Please design the top board of a green-painted sideboard with faint wood grain showing; 2,000 a year, for heated rooms at 30 to 70 % humidity. Measure from the middle of its underside, with the front negative.

Three 18 mm uprights meet it, centred at -687, -241.5 and 687 mm across. The outer two run from -221 to 221 in depth. Each has 8 mm dowels at depths ±160, standing 12 mm proud, and takes a cam bolt at ±128. The bolts have 11 mm of thread for 5 mm holes. Two 4 mm back panels, centred 209.6 mm behind the middle, rise 5 mm above the underside.

Between the right-hand uprights, rails support it near the front and rear. It carries 400 N anywhere. The space is 1,550 mm wide.

The board has to carry 400 N, locate three uprights and hide its joints. Pine-veneered MDF gives the grain under paint and stays flat as humidity changes, which a solid board this wide would not. With rails under the long bay, 18 mm is enough.

At 1,400 x 450 mm it overhangs the outer uprights by 4 mm all round, so small errors in their position don't show. All edges have a 3 mm radius, which holds paint better than a sharp corner.

The dowel and bolt holes are 13 mm deep. That clears the 12 mm dowels and leaves 5 mm under the visible face. One groove, 4.8 mm wide and 6 mm deep, takes both back panels. It stops at the centres of the outer uprights, so its round ends are covered.

A CNC router cuts the outline, holes, groove and radii; sealer and tinted paint follow.

The model, in FreeCAD:

```python
"""Top."""

import FreeCAD as App
import Part
from FreeCAD import Vector

WIDTH, BOARD = 1400, 18
DEPTH = 450
OVERHANG, EDGE_R = 4, 3
GROOVE_W = 4.8
GROOVE_DEEP = 6
BACK_Y = 210
DOWEL_Y = 160
CAM_Y = 128
DOOR_W = 450
GAP = 3.5
FACE_BORE = 13
DOWEL_D = 8
BOLT_PILOT = 5
INNER_X = WIDTH / 2 - OVERHANG - BOARD
WIDE_BAY = 2 * DOOR_W + 3 * GAP
SIDE_X, DIVIDER_X = INNER_X + BOARD / 2, INNER_X - WIDE_BAY - BOARD / 2
UPRIGHT_XS = (-SIDE_X, DIVIDER_X, SIDE_X)
BOTH = (-1, 1)


def pairs(xs, y):
    """A point before and one behind mid-depth at each x."""
    return [(x, s * y) for x in xs for s in BOTH]


board = Part.makeBox(WIDTH, DEPTH, BOARD, Vector(-WIDTH / 2, -DEPTH / 2, 0))
board = board.makeFillet(EDGE_R, board.Edges)

r = GROOVE_W / 2
x = SIDE_X - r
front_left, front_right = Vector(-x, BACK_Y - r, 0), Vector(x, BACK_Y - r, 0)
back_left, back_right = Vector(-x, BACK_Y + r, 0), Vector(x, BACK_Y + r, 0)
outline = Part.Wire([
    Part.LineSegment(front_left, front_right).toShape(),
    Part.Arc(front_right, Vector(SIDE_X, BACK_Y, 0), back_right).toShape(),
    Part.LineSegment(back_right, back_left).toShape(),
    Part.Arc(back_left, Vector(-SIDE_X, BACK_Y, 0), front_left).toShape(),
])
cutters = [Part.Face(outline).extrude(Vector(0, 0, GROOVE_DEEP))]

for px, py in pairs(UPRIGHT_XS, DOWEL_Y):
    cutters.append(Part.makeCylinder(DOWEL_D / 2, FACE_BORE, Vector(px, py, 0)))
for px, py in pairs(UPRIGHT_XS, CAM_Y):
    cutters.append(Part.makeCylinder(BOLT_PILOT / 2, FACE_BORE, Vector(px, py, 0)))

result = board.cut(cutters)
Part.show(result)
```
